- Two wheels turn side by side on a fixed 50 mm axle, in the fork of a heavy caster. These parts keep them off the fork and off each other.
- Fork: 176 mm between its inner faces.
- Each wheel: 80 mm wide, with its bearings' inner rings flush at both faces.
- Inner rings: bore 50 mm with 1.5 mm corners, shoulder 61 mm. The seals and outer rings beyond the shoulder turn, and must not be touched.
- The wheels need a little end play.
- Side force while turning: up to 20 kN.
- Grit and damp near the floor.
- Three per axle, two axles per cart: 600 a year.

Two 80 mm wheels in a 176 mm fork leave 16 mm for three gaps. Rings of 5 mm take 15 of it and leave 1 mm of play in all.

The outside is 60 mm, just under the inner ring's 61 mm shoulder, so the spacer presses only on the part that stands still. The bore is 50.2 mm and slips over the axle by hand.

Allowing for the chamfer outside and the bearing's corner inside, about 530 mm² touches. At 20 kN that is 38 MPa, which S235 carries easily, so nothing harder is needed.

The rings are turned from tube and parted off, which wastes little and leaves both faces parallel. All edges have 0.5 mm chamfers, so either face can go first. Zinc plating keeps off rust.

The model, in CadQuery:

```python
"""Axle spacer."""

import cadquery as cq

PIN_D = 50
SPACER_D = 60
SPACER_T = 5

bore = PIN_D + 0.2
edge = 0.5

result = (
    cq.Workplane("XY")
    .circle(SPACER_D / 2)
    .circle(bore / 2)
    .extrude(SPACER_T)
    .edges("%CIRCLE")
    .chamfer(edge)
)
```
